Four people lift a 91 kg robot by windows in its side plates, and behind each window a pocket must keep gloved fingers off the track's wheels. The window is 104 mm wide and 54 mm high, with 5 mm corners, in aluminium plate 4.76 mm thick. Two 4.2 mm holes lie on its horizontal centre line, 124 mm apart. If only two people have hold, one handle takes 450 N upward. The pocket goes in from behind the plate, and its fingers' room should be about 25 mm deep behind it. It gets wet and muddy. The yearly number is 240.

Most of the lift should go straight into the plate and not through two small rivets. So the pocket's upper and lower flaps end in tongues, 92 mm wide, that reach 3.8 mm into the window. Under load the upper one bears on the window's edge: 450 N over 92 × 3.8 mm is 1.3 MPa. The tongues stop 1 mm short of the plate's outer face.

The pocket is one blank of 1.52 mm 5052-H32, which folds at a radius of one thickness. One strip forms the back, the ends and two ears; the flaps fold up from the back. The ears lie behind the plate and take one 4 mm rivet each. These keep the pocket in place and bear a share of the lift, since the fingers press about 12 mm behind the middle of the tongue's bearing. That tips the pocket with 450 N × 12 mm = 5.4 N m, and over the 24 mm from the rivets up to the ears' edge it pulls each rivet with about 110 N. The back also passes part of the lift to them in shear. The upper tongue has 0.2 mm of play under the window's edge, and until the flap has bent that far they take all of it, so reckon with 450 N / 2 = 225 N each at the very most. Even a hollow aluminium rivet of 4 mm bears some 800 N. It leaves 102 × 51 mm for the hand, 24 mm deep behind the plate. Laser, brake and powder coating suit 240 a year without a drawing tool.

The model, in OpenSCAD:

```openscad
// Handle pocket. Its ears lie on z = 0, against the plate; the tongues of its flaps reach into the window, whose edge takes most of the lift.

$fn = 96;

THIN = 1.52;
PLATE_T = 4.76;
HANDLE_W = 104;
HANDLE_H = 54;
HANDLE_DEEP = 24;
HANDLE_RIVETS = 124;

t = THIN;
half = HANDLE_W / 2 - 1;
high = HANDLE_H / 2 - 2 * THIN - 0.2;
flap = HANDLE_DEEP - t - 0.2;
tongue = HANDLE_DEEP - t + PLATE_T - 1;
ear = HANDLE_RIVETS / 2 + 7;
fold = -HANDLE_DEEP + t; // height at which the bends of the floor end
eps = 0.01;

// Points of an arc about c, from angle a to angle b.
function arc(c, r, a, b, n = $fn / 4) =
    [for (i = [0:n]) let (w = a + (b - a) * i / n) c + r * [cos(w), sin(w)]];

// Half the section of the strip: floor, side wall and ear, bent to an inside radius of t.
module half_section() {
    low = [half - t, fold];
    top = [half + 2 * t, -2 * t];
    polygon(concat(
        [[0, -HANDLE_DEEP - t], [0, -HANDLE_DEEP]],
        arc(low, t, -90, 0),
        arc(top, 2 * t, 180, 90),
        [[ear, 0], [ear, -t]],
        arc(top, t, 90, 180),
        arc(low, 2 * t, 0, -90)
    ));
}

module strip() {
    rotate([90, 0, 0])
        linear_extrude(2 * high, center = true) {
            half_section();
            mirror([1, 0]) half_section();
        }
}

// The bend between the floor and a flap; its ends run into both.
module bend() {
    c = [high, fold];
    rotate([90, 0, 90])
        linear_extrude(2 * (half - t) - 1, center = true)
            polygon(concat(
                [[high - eps, fold - 2 * t]],
                arc(c, 2 * t, -90, 0),
                [[high + 2 * t, fold + eps], [high + t, fold + eps]],
                arc(c, t, 0, -90),
                [[high - eps, fold - t]]
            ));
}

module flap_with_tongue() {
    translate([0, high + 2 * t, fold])
        rotate([90, 0, 0])
            linear_extrude(t) {
                translate([-half, 0]) square([2 * half, flap]);
                translate([0, tongue / 2])
                    offset(r = 2) square([HANDLE_W - 12 - 4, tongue - 4], center = true);
            }
}

difference() {
    union() {
        strip();
        for (s = [0, 1])
            mirror([0, s, 0]) {
                bend();
                flap_with_tongue();
            }
    }
    for (s = [-1, 1])
        translate([s * HANDLE_RIVETS / 2, 0, -t - eps])
            cylinder(d = 4.2, h = t + 2 * eps);
}
```
